- Closes the load side of a hollow grab tine; logs slide along it.
- Datum: hinge axis, tine open; x outward, z up.
- Two side plates, inner faces 102 mm apart. Their lower edge leaves the hinge in a straight line, tangent at (9, -41), and after 226 mm joins an arc of 354 mm radius about (304, -340). The arc ends at (658, -340), on top of a solid tip.
- The hub's arm, 96 mm wide, reaches between the sides. Its lower outer edge runs from (79, -22) to (112, 68). The tine swings 69.5° downward from here and must not touch it.
- Load: the tip's 11.3 kN puts this side of the tine in tension; logs knock and scrape it.
- Rain gets into the tine from above and must not stand in it.
- 300 a year.

This face is the tension side of the tine's box, so it has to be continuous and welded to both sides. It is one strip of 6 mm S355, 102 mm wide, laser-cut flat and then rolled.

The strip follows the sides' edge: about 102° of arc at 354 mm inside radius, then 131 mm straight. Only the curved part goes through the rolls.

It stops 95 mm short of the straight line's start at the hinge. Carried on to the root it would run into the hub's arm, which fills nearly the whole width between the sides. Stopped there, it keeps about 18 mm from the arm with the tine open.

At the tip end a notch 10 mm wide and 5 mm deep is cut in the middle. It is the lowest point of the hollow when the tine is open, so rain drains there. The laser cuts it with the outline.

With the tine shut this notch alone is not enough: the tine's back then lies lower, and rain would stand up to 33 mm deep above the tip before it reached the notch. So the designer of the strip on the tine's back is asked for a notch of the same 10 x 5 mm, in the middle of its tip end and kept free of weld. That is the lowest point of the hollow when the tine is shut, so the rain can drain there. The back strip doesn't have this notch yet and needs it before the tine is made; without it, rain stands in the shut tine.

The part in FreeCAD (millimetres):

```python
"""Inner strip, the other way up than in the open tine.

x runs toward the tip from where the straight part meets the arc, z from the face inside the tine toward the load.
HINGE and BELLY_CENTRE are measured from the grab's middle axis and up from the open tips.
"""

import math
import FreeCAD as App
import Part
from FreeCAD import Vector

HINGE = Vector(203, 405, 0)
TINE_W, SIDE_T = 118, 8
STRIP_T = 6
ROOT_R = 42
TIP_H = 65
BELLY_CENTRE, BELLY_R = Vector(507, TIP_H, 0), 354
BELLY_FROM = 95  # the inner strip starts this far from the root
DRAIN_W, DRAIN_H = 10, 5  # lets rain out of the tine, above the tip


def bearing(v):
    return math.degrees(math.atan2(v.y, v.x))


INSIDE_W = TINE_W - 2 * SIDE_T
BELLY_TO = bearing(HINGE - BELLY_CENTRE) - math.degrees(math.acos((ROOT_R + BELLY_R) / (HINGE - BELLY_CENTRE).Length))
BELLY_STRAIGHT = math.sqrt((HINGE - BELLY_CENTRE).Length ** 2 - (ROOT_R + BELLY_R) ** 2) - BELLY_FROM


def band(centre, radius, thick, start, end):
    """The section of a bend, between two angles about its centre."""

    def point(r, angle):
        a = math.radians(angle)
        return centre + Vector(r * math.cos(a), 0, r * math.sin(a))

    middle = (start + end) / 2
    inner = [point(radius, a) for a in (start, middle, end)]
    outer = [point(radius + thick, a) for a in (start, middle, end)]
    return Part.Face(Part.Wire([
        Part.Arc(*inner).toShape(),
        Part.LineSegment(inner[2], outer[2]).toShape(),
        Part.Arc(*reversed(outer)).toShape(),
        Part.LineSegment(outer[0], inner[0]).toShape(),
    ]))


drain = math.degrees(DRAIN_H / (BELLY_R + STRIP_T / 2))

bend = band(Vector(0, -INSIDE_W / 2, BELLY_R + STRIP_T), BELLY_R, STRIP_T, -90, BELLY_TO - 90)
strip = bend.extrude(Vector(0, INSIDE_W, 0))
straight = Part.makeBox(BELLY_STRAIGHT, INSIDE_W, STRIP_T, Vector(-BELLY_STRAIGHT, -INSIDE_W / 2, 0))
strip = strip.fuse(straight).removeSplitter()

notch = band(Vector(0, -DRAIN_W / 2, BELLY_R + STRIP_T), BELLY_R - 1, STRIP_T + 2, BELLY_TO - 90 - drain, BELLY_TO - 90 + drain)
strip = strip.cut(notch.extrude(Vector(0, DRAIN_W, 0)))

result = strip
Part.show(result)
```
